A sprayer's engine bay needs a side wall, alike on left and right, to join its nose, floor, bulkhead and fender, all of 3 mm steel. In side view, from the ground under the wheels' middle, the nose's outer skin runs through 872 mm ahead at 492 high, 872 at 428, 745 at 185 and 620 at 156, with outer bend radii of 6 mm, and the floor goes on level from there. The bulkhead's edge lies 204 to 207 mm ahead and is shared with the next wall, and the fender's underside is at 489. Two service openings take stock rubber plugs, 20 mm round and 34 × 20 mm oval. The bay's 55 kg jolt at three times their weight; 200 a year.

The neighbours draw most of the outline. I let the plate cover the edges of nose and floor, with its own edge flush with their outer skin and 6 mm corners that follow the bends. All the seams then lie outside, where the torch reaches them.

At the rear the plate ends 205.5 mm ahead, in the middle of the bulkhead's edge. The next wall starts there, and one weld joins all three. The top stops at 489 mm, under the fender.

Half the jolting load is some 800 N, which means nothing to a wall 333 mm high. I choose 3 mm S235 because the neighbours have it too, and equal sheets weld with little distortion. It stays flat, so one laser-cut shape serves both sides. The plugged openings sit high in the wall, at 426 and 438 mm; a 10 mm hole is cut with them.

The model, in FreeCAD:

```python
"""Front side. Drawn in (y, z): y runs rearward from the wheels' middle, so what lies ahead is negative, and z runs up from the ground."""

import FreeCAD as App
import Part
from FreeCAD import Vector

hull_t = 3
bend_r = 3
floor_z = 156
deck_z = 492
nose_y = -872
floor_y = -590
nose_line = [(nose_y, deck_z), (nose_y, 428), (-745, 185), (-620, floor_z), (floor_y, floor_z)]
seam_ys = (-207, 541)
butt_ys = [y + hull_t / 2 for y in seam_ys]  # the side plates are butt-welded on the edges of the bulkheads
side_top = deck_z - hull_t
round_plug_at, oval_plug_at, plug_hole = (-381, 426), (-249, 438), (34, 20)
side_hole = (-505, 378)
reach = 30


def round_hole(place, d):
    return Part.makeCylinder(d / 2, 2 * reach, Vector(*place, -reach))


def slot_hole(place, length, width):
    x, y = place
    r = width / 2
    a = length / 2 - r
    p1 = Vector(x - a, y - r, -reach)
    p2 = Vector(x + a, y - r, -reach)
    p3 = Vector(x + a, y + r, -reach)
    p4 = Vector(x - a, y + r, -reach)
    wire = Part.Wire([
        Part.LineSegment(p1, p2).toShape(),
        Part.Arc(p2, Vector(x + a + r, y, -reach), p3).toShape(),
        Part.LineSegment(p3, p4).toShape(),
        Part.Arc(p4, Vector(x - a - r, y, -reach), p1).toShape(),
    ])
    return Part.Face(wire).extrude(Vector(0, 0, 2 * reach))


end = butt_ys[0]
corners = [(nose_y, side_top), *nose_line[1:4], (end, floor_z), (end, side_top)]
points = [Vector(*p, 0) for p in corners]
side = Part.Face(Part.makePolygon(points + points[:1])).extrude(Vector(0, 0, hull_t))

bends = [Vector(*p, hull_t / 2) for p in nose_line[1:4]]
bend_edges = [e for e in side.Edges if any(e.CenterOfMass.distanceToPoint(b) < 0.01 for b in bends)]
side = side.makeFillet(bend_r + hull_t, bend_edges)

side = side.cut(round_hole(round_plug_at, plug_hole[1]))
side = side.cut(slot_hole(oval_plug_at, *plug_hole))
side = side.cut(round_hole(side_hole, 10))

result = side
Part.show(result)
```
